Under a quadcopter's nose a small camera head tilts from level to 75° down, by hand. Design what carries it. Datum: middle of the tilt axis.

- Body above: two faces looking down, 8.3 mm above the axis, 16.3 mm behind it and 7 mm either side, each with a 1.6 mm hole reached from above. The body's front wall is 20.6 mm behind the axis, the ground 15.7 mm below.
- Head: 19.4 mm wide, its back rounded at 7.7 mm about the axis, with a 6.7 mm collar at each side, 20.8 mm over both. It is lowered in from above, then pivots on two 3.2 mm pins pushed in from outside. The pins belong to caps that close your part's sides.
- Stops: fins on the head, 5.25 mm off centre and up to 9.2 mm behind the axis, must land 4.1 mm above it at level. Lugs in line with the fins, up to 9.3 mm from the axis, must land at axis height at 75°.

A fingertip pushes the lens, 12.5 mm from the axis, with 3 N. 100,000 a year.

Two cheeks joined by a crossbar behind the head leave the camera's view and swing free. The cheeks' inner faces are 21 mm apart, about 0.1 mm clear of each collar.

Fitters can't hold a head in line while they push in two pins. So each cheek has a curved rest, 3.8 mm wide, that takes the collar from above and lines it up with the 3.3 mm pin hole.

Two ribs, 1.2 mm wide, reach forward from the crossbar to 8.3 mm behind the axis. The fins land on their tops and the lugs on their undersides. The push gives 3 × 12.5 / 8.7 = 4.3 N, shared by both ribs.

It is moulded in ABS, parted through the tilt axis. The cheeks are hollow from outside, formed by one slide each, and the caps close them. The crossbar is hollow as well, which keeps its walls near 1.1 mm, but for the front one, which carries the ribs and is 1.6 mm. Two bosses take 1.4 mm screws from above.

The model, in CadQuery:

```python
"""Camera bracket. About the middle of the cheeks, 4.5 mm behind the tilt axis and level with it; y points forward, z up."""

import math
import cadquery as cq

TILT_AHEAD = 4.5
DRAFT = 0.7
PILOT = 1.1
BOSS = 3.4
HEAD_W = 19.4
HEAD_R = 7.7
CHEEK_X = (10.5, 17.4)
CHEEK_TAB = (9.6, 4)
TRUNNION_D = 3.2
COLLAR_D = 6.7
REST_HALF = 1.9
CROSSBAR, BRACKET_SCREW = (16.8, -14.2, -8.3, 4.1), (7, -11.8, 8.3)
FIN = (5.25, 9.2, 1.7)


def drafted(x0, x1, y0, y1, root, tip):
    """An extrusion that narrows from its root to its tip."""
    return (
        cq.Workplane("XY", origin=((x0 + x1) / 2, (y0 + y1) / 2, root))
        .rect(x1 - x0, y1 - y0)
        .extrude(tip - root, taper=DRAFT)
    )


def peg(x, y, d, root, tip):
    """A boss, or a core pin, that narrows from d at its root."""
    return cq.Workplane("XY", origin=(x, y, root)).circle(d / 2).extrude(tip - root, taper=DRAFT)


def on_tilt_axis(d, x0, x1, draft=0):
    return cq.Workplane("YZ", origin=(x0, TILT_AHEAD, 0)).circle(d / 2).extrude(x1 - x0, taper=draft)


def cheek(x0, x1, inset=0, draft=0):
    """The right-hand cheek's outline, a disc with a tab to the rear, drawn along x."""
    length, half_height = CHEEK_TAB
    disc = cq.Workplane("YZ", origin=(x0, 0, 0)).circle(HEAD_R - inset).extrude(x1 - x0, taper=draft)
    tab = (
        cq.Workplane("YZ", origin=(x0, -length / 2, 0))
        .rect(length - 2 * inset, 2 * (half_height - inset))
        .extrude(x1 - x0, taper=draft)
    )
    return disc.union(tab)


def cheek_room():
    """The hollow of a cheek, round the boss that takes the cap's pin."""
    inner, outer = CHEEK_X
    hollow = cheek(outer + 0.01, inner + 1.1, 1, DRAFT).cut(on_tilt_axis(TRUNNION_D + 2.2, inner, inner + 3, DRAFT))
    return hollow.union(on_tilt_axis(TRUNNION_D + 0.1, inner - 0.3, inner + 3.5))


half, back, front, h = CROSSBAR

cheeks = cheek(CHEEK_X[0] - 1, CHEEK_X[1]).mirror("YZ", union=True)
gap = (
    cq.Workplane("XZ", origin=(0, 20, 0))
    .polyline([
        (-CHEEK_X[0] - 0.11, -9),
        (CHEEK_X[0] + 0.11, -9),
        (CHEEK_X[0], 0),
        (CHEEK_X[0] + 0.11, 9),
        (-CHEEK_X[0] - 0.11, 9),
        (-CHEEK_X[0], 0),
    ])
    .close()
    .extrude(40)
)

bar = (
    cq.Workplane("XY", origin=(0, (back + front) / 2, 0))
    .placeSketch(cq.Sketch().rect(2 * half, front - back).vertices().fillet(0.5))
    .extrude(h, taper=math.degrees(math.atan(0.06 / h)))
    .mirror("XY", union=True)
)
crossbar_room = drafted(1.1 - half, half - 1.1, back + 1.1, -CHEEK_TAB[0] - 0.3, -h - 1, h - 1.1)
bracket = cheeks.cut(gap).union(bar).cut(crossbar_room)

# ribs that the head's fins and lugs meet, and rests that line its collars up with the trunnions' holes
rib = drafted(FIN[0] - 0.6, FIN[0] + 0.6, front - 0.5, front + TILT_AHEAD, 0, h)
bracket = bracket.union(rib.mirror("YZ", union=True))

rest_x, rest_depth = HEAD_W / 2 + 0.15, COLLAR_D / 2 + 0.95
rest = (
    cq.Workplane("XY", origin=(rest_x, TILT_AHEAD - REST_HALF, -rest_depth))
    .box(CHEEK_X[0] + 0.5 - rest_x, 2 * REST_HALF, rest_depth, centered=False)
    .cut(on_tilt_axis(COLLAR_D + 0.15, 0, CHEEK_X[0] - 0.02))
)
bracket = bracket.union(rest.mirror("YZ", union=True))

room = cheek_room()
bracket = bracket.cut(room).cut(room.mirror("YZ"))

x, y, top = BRACKET_SCREW
boss = peg(x, y, BOSS + 0.1, h - 0.5, top).cut(peg(x, y, PILOT + 0.05, top + 0.1, h))
bracket = bracket.union(boss.mirror("YZ", union=True))

result = bracket
```
